Incoming cables of a 160 A contactor end on a conductor in each pole, which passes the current to a blowout coil.
- Datum: the axis of a cross bolt that runs along the mounting bar. y is down, z forward.
- Cable: M8 lug at y -29.8, z -4.3. The cable itself is clamped to the cabinet.
- Cross bolt: an insulating collar's 9.8 mm spigot passes through. Between that collar and an insulating washer there are 3 mm.
- The collar's shield has two lips that must bear on the conductor's front edge to stop it turning: at z 5.8 for y -17 to -11, and at z 8.8 for y 4 to 10.
- Coil: copper strip 8 mm wide, brazed flat on one side. Its middle line runs from (18.2, 4.5) to (27.7, 10).
- 160 A continuous in 40 °C air.
- 36,000 a year.

All the connections lie in one plane, so this part stays flat: 3 mm copper, pierced and blanked. A die pays at 36,000 a year. It is tinned only after the coil has been brazed on.

The strap is 20 mm wide at the cable end, with an 8.4 mm hole for the M8 bolt, and carries 160 / 60 = 2.7 A/mm² there.

The 10 mm hole for the collar's spigot takes away most width. There the front edge steps out by 3 mm, and 12.2 mm of copper remains across the hole: 160 / (12.2 x 3) = 4.4 A/mm². This is the densest place, but it is short and has wider copper on both sides.

The same step continues to the coil's end, where it gives the brazed lap more area than the strip's own 40 mm². The two levels of the front edge also meet the shield's lips with 0.1 mm to spare, so the collar is keyed without another feature. A slanted rear corner trims copper that the current does not need.

CAD program (build123d, mm):

```python
"""Upper terminal. X is the brief's y and Y its z, so that top here means front.
The brief's datum, the axis of the cross bolt, lies at TUBE, (-76.2, 26.8)."""

from collections import namedtuple
from build123d import *

BLOWOUT = Vector(-55, 48)
TUBE = BLOWOUT + Vector(30, 0).rotate(Axis.Z, 225)
TUBE_BORE = 10
STRAP_T = 3
STRAP_STUD = (-106, 22.5)
CUT = Mode.SUBTRACT


def outline(corners):
    """A face through corners (x, y), rounded where one has a radius (x, y, r)."""
    with BuildSketch() as face:
        Polygon(*[corner[:2] for corner in corners], align=None)
        for x, y, radius in (corner for corner in corners if len(corner) == 3):
            fillet(face.vertices().sort_by_distance((x, y, 0))[0], radius)
    return face.sketch


Flat = namedtuple("Flat", "t corners holes windows bends", defaults=((), (), ()))
STRAP_EDGES = (12.5, 32.5, 35.5)  # bottom, top, and top of the lap for the blowout coil


def upper_terminal_flat():
    low, top, lap = STRAP_EDGES
    corners = [(-115.5, low, 2), (-66, low, 3), (-48, 28, 3), (-48, lap, 2), (-77, lap, 3), (-82, top, 3), (-115.5, top, 2)]
    return Flat(STRAP_T, corners, [(*STRAP_STUD, 8.4), (TUBE.X, TUBE.Y, TUBE_BORE)])  # stud M8


flat = upper_terminal_flat()

with BuildPart() as sheet:
    with BuildSketch():
        add(outline(flat.corners))
        for x, y, d in flat.holes:
            with Locations((x, y)):
                Circle(d / 2, mode=CUT)
        for window in flat.windows:
            add(outline(window), mode=CUT)
    extrude(amount=flat.t)

result = sheet.part
```
